This gear and shaft turns a servo's arm with 0.333 N·m at stall while a pushrod pulls 44 N sideways at height 18.8 mm; 50,000 a year, for damp air up to 50 °C. Heights count from the lower bearing's underside: two 6 × 10 × 2.5 mm ball bearings sit at 0 (inner ring on a fixed post) and 8.9 mm (outer ring in the case), a potentiometer shaft, 3 mm with flats 2 mm apart, rises to 5.4 mm and must follow without play, and a 12-tooth pinion (module 0.5, 25°, shift +0.25) 11 mm away spans 1.7 to 5.8 mm, with its own 13.8 mm wheel on top, up to 8.3 mm. The arm has a 25-tooth, 5.9 mm spline socket from 12.8 to 15.8 mm and a 2.6 mm thread-forming screw, and fixed ribs from 5.4 mm radius outward and 5.8 mm up, their faces 1.5 mm behind the axis, must stop rotation at ±90°.

One moulding in PA6-GF30 combines wheel, shaft and spline, so no joint between them can slip. The wheel has 32 teeth and a 3.8 mm face.

The lower bearing's outer ring is pressed into a skirt under the wheel, seat 9.98 mm. The upper journal is 5.96 mm and slides in its bearing, so the case can be lifted off. A 7 mm shoulder below leaves 0.1 mm of float. In damp air at 50 °C the nylon grows by some 0.4%: a 5.99 mm journal would reach 6.01 mm and bind in the 6 mm bore, while this one reaches 5.98 mm and still slides. The seat grows too, to 10.02 mm, and loses its press, but the ring stays caught between the seat's floor and the post.

The shaft is weakest at the foot of the spline, 5.35 mm across with a 2.2 mm pilot hole. There 44 N × 6.7 mm bends it to about 20 MPa, and the torque adds 11 MPa of shear.

For the potentiometer I mould a socket with four small ribs standing 1.92 mm apart. The 2 mm flats crush them by 0.04 mm a side, which takes out the play.

A lug 3 mm wide and 7 mm long on the wheel meets the fixed ribs at ±90°. A ring is cored out round the socket, leaving a 1.4 mm web.

CAD program (CadQuery, mm):

```python
"""Output gear. Origin in the mouth of the lower bearing's seat."""

import math
import cadquery as cq


class Spur:
    def __init__(self, module, pressure, shift, thinning, teeth, face):
        self.module, self.pressure, self.shift, self.thinning = module, pressure, shift, thinning
        self.teeth, self.face = teeth, face


def gear_pair(form, pinion, wheel, sunk=0, thinner=0):
    """Pinion and wheel of one stage, each from (teeth, face width). The wheel's teeth lie deeper (sunk), or are thinner, by so many modules."""
    module, pressure, shift, thinning = form
    return Spur(*form, *pinion), Spur(module, pressure, -shift - sunk, thinning + thinner, *wheel)


UPPER_SEAM = 24
BOSS_DRAFT = 1
INSIDE_R = 0.5
FIT = 0.05
PLAY = 0.12
END_FLOAT = 0.1
SLIP, PRESS = 0.04, 0.02  # on the diameter of the journal, which grows in damp heat, and of the bearing seat; a ground sleeve and core pin form them
PAD_DRAFT = 3
THRUST_PAD_H = 0.2
MOTOR_PINION, FIRST_WHEEL = gear_pair((0.3, 20, 0.3, 0.08), (14, 2), (46, 1), sunk=0.12)
FIRST_PINION, SECOND_WHEEL = gear_pair((0.3, 20, 0.3, 0.05), (13, 2.35), (47, 1.6), thinner=0.05)
THIRD_PINION, OUTPUT_WHEEL = gear_pair((0.5, 25, 0.25, 0.02), (12, 4.1), (32, 3.8), thinner=0.06)
GEAR_GAP = 0.5  # between faces that overlap; 0.25 is left with both gears at the ends of their float
BEARING_BORE = 6
BEARING_D = 10
BEARING_W = 2.5
OUTER_RING_BORE = 8.8
LOWER_BEARING_Z, UPPER_BEARING_Z, SHOULDER_D, SEAT_LEAD_IN = 26.2, 35.1, 7, 0.2
SKIRT_D, OUTPUT_WEB, HUB_GAP = 12, 1.4, 0.3
DRIVE_HUB_D, DRIVE_BORE, DRIVE_DEPTH = 5.4, 3.3, 3
DRIVE_RIB_R, DRIVE_RIB_PITCH, DRIVE_CRUSH = 0.12, 1.4, 0.08  # the potentiometer's flats crush the ribs by so much across
STOP_LUG_W = 3
STOP_LUG_H = 2.1
STOP_LUG_TO = 7
SPLINE_TEETH, SPLINE_D, SPLINE_ROOT_D, SPLINE_LAND = 25, 5.9, 5.35, 0.2
SPLINE_Z, SPLINE_TOP, SPLINE_FIT = 38.3, 42, 0.02
HORN_PILOT_D, HORN_PILOT_DEPTH, SHAFT_CORE_D = 2.2, 7.6, 1.8
HORN_BORE = 2.8
POT_FLATS = 2


def tan(degrees):
    return math.tan(math.radians(degrees))


def level(z):
    return cq.Workplane("XY", origin=(0, 0, z))


def tip_radius(gear):
    return gear.module * (gear.teeth / 2 + 1 + gear.shift)


def polar(radius, degrees):
    return radius * math.cos(math.radians(degrees)), radius * math.sin(math.radians(degrees))


FIRST_Z = UPPER_SEAM + THRUST_PAD_H + END_FLOAT
SECOND_Z = FIRST_Z + FIRST_WHEEL.face + GEAR_GAP
THIRD_Z = SECOND_Z + SECOND_WHEEL.face + GEAR_GAP
OUTPUT_WHEEL_TOP = THIRD_Z + THIRD_PINION.face - GEAR_GAP


def spur_outline(gear):
    """Involute teeth with a full round root; one tooth points along +X."""
    m, z, pressure = gear.module, gear.teeth, math.radians(gear.pressure)
    base, tip, root = m * z / 2 * math.cos(pressure), tip_radius(gear), m * (z / 2 - 1.25 + gear.shift)
    foot = root + 0.22 * m

    def half_angle(radius):
        roll = math.acos(min(base / radius, 1))
        at_pitch = (math.pi / 2 + 2 * gear.shift * math.tan(pressure) - gear.thinning) / z
        return math.degrees(at_pitch + math.tan(pressure) - pressure - math.tan(roll) + roll)

    radii = [foot + (tip - foot) * (i / 4) ** 1.5 for i in range(5)]
    pitch = 360 / z
    outline = cq.Workplane("XY").moveTo(*polar(foot, -half_angle(foot)))
    for k in range(z):
        middle = k * pitch
        rising = [polar(r, middle - half_angle(r)) for r in radii]
        falling = [polar(r, middle + half_angle(r)) for r in reversed(radii)]
        outline = (
            outline.spline(rising[1:], includeCurrent=True)
            .threePointArc(polar(tip, middle), falling[0])
            .spline(falling[1:], includeCurrent=True)
            .threePointArc(polar(root, middle + pitch / 2), polar(foot, middle + pitch - half_angle(foot)))
        )
    return outline.close()


def spline_outline():
    """The 25 serrations of the output; one tooth points along +X."""
    pitch = 360 / SPLINE_TEETH
    land = math.degrees(SPLINE_LAND / SPLINE_D)
    tip, root = SPLINE_D / 2, SPLINE_ROOT_D / 2
    corners = [(tip, -land), (tip, land), (root, pitch / 2 - land), (root, pitch / 2 + land)]
    return cq.Workplane("XY").polyline([polar(r, k * pitch + a) for k in range(SPLINE_TEETH) for r, a in corners]).close()


def seat(d, depth, lead_in):
    """The hollow of a plain round seat, from its mouth up."""
    return (
        cq.Workplane("XZ")
        .polyline([(0, 0), (d / 2 + lead_in, 0), (d / 2, lead_in), (d / 2, depth), (0, depth)])
        .close()
        .revolve(360, (0, 0), (0, 1))
    )


wheel_top, shoulder, spline, top = (z - LOWER_BEARING_Z for z in (OUTPUT_WHEEL_TOP, UPPER_BEARING_Z - END_FLOAT, SPLINE_Z, SPLINE_TOP))
wheel, hub = wheel_top - OUTPUT_WHEEL.face, BEARING_W + HUB_GAP

# Wheel on its skirt, with the stop lug
gear = (
    spur_outline(OUTPUT_WHEEL)
    .extrude(OUTPUT_WHEEL.face)
    .translate((0, 0, wheel))
    .union(cq.Workplane(obj=cq.Solid.makeCone(SKIRT_D / 2, SKIRT_D / 2 + wheel * tan(PAD_DRAFT), wheel)))
    .union(
        level(wheel_top)
        .rect(STOP_LUG_W, STOP_LUG_TO, centered=(True, False))
        .extrude(STOP_LUG_H, taper=BOSS_DRAFT)
    )
)

# Shaft: shoulder, journal, spline
journal_r, journal_top = (BEARING_BORE - SLIP) / 2, shoulder + END_FLOAT + BEARING_W
shaft = (
    cq.Workplane("XZ")
    .polyline([
        (0, wheel_top),
        (SHOULDER_D / 2 + (shoulder - wheel_top) * tan(BOSS_DRAFT), wheel_top),
        (SHOULDER_D / 2, shoulder),
        (journal_r, shoulder),
        (journal_r, journal_top),
        ((SPLINE_D + SPLINE_FIT) / 2, spline),
        (0, spline),
    ])
    .close()
    .revolve(360, (0, 0), (0, 1))
)
serrations = (
    spline_outline()
    .extrude(top - spline)
    .translate((0, 0, spline))
    .intersect(cq.Workplane(obj=cq.Solid.makeCone(SPLINE_ROOT_D / 2 - FIT + top, SPLINE_ROOT_D / 2 - FIT, top)))
)
gear = gear.union(shaft).union(serrations)

# Bearing seat and cored ring round the drive hub
web = wheel_top - OUTPUT_WEB
lean = (web - hub) * tan(PAD_DRAFT)
hollow = (
    cq.Sketch()
    .polygon([
        (0, BEARING_W),
        (OUTER_RING_BORE / 2 + lean, BEARING_W),
        (OUTER_RING_BORE / 2, web),
        (DRIVE_HUB_D / 2 + lean, web),
        (DRIVE_HUB_D / 2, hub),
        (0, hub),
        (0, BEARING_W),
    ])
    .vertices(">Y")
    .fillet(INSIDE_R)
)
gear = gear.cut(seat(BEARING_D - PRESS, BEARING_W, SEAT_LEAD_IN)).cut(
    cq.Workplane("XZ").placeSketch(hollow).revolve(360, (0, 0), (0, 1))
)

# Socket whose ribs grip the potentiometer's flats without backlash
socket = (
    level(hub)
    .circle(DRIVE_BORE / 2)
    .extrude(DRIVE_DEPTH)
    .intersect(level(hub).rect(POT_FLATS + PLAY, 2 * DRIVE_BORE).extrude(DRIVE_DEPTH))
    .cut(
        level(hub)
        .rarray(POT_FLATS - DRIVE_CRUSH + 2 * DRIVE_RIB_R, DRIVE_RIB_PITCH, 2, 2)
        .circle(DRIVE_RIB_R)
        .extrude(DRIVE_DEPTH)
    )
)
gear = gear.cut(socket)

# Cored hole, drilled out as the horn screw's pilot
gear = (
    gear.cut(level(0).circle(SHAFT_CORE_D / 2).extrude(top))
    .faces(">Z")
    .workplane(origin=(0, 0, top))
    .cskHole(HORN_PILOT_D, HORN_BORE, 90, depth=HORN_PILOT_DEPTH)
)

result = gear
```
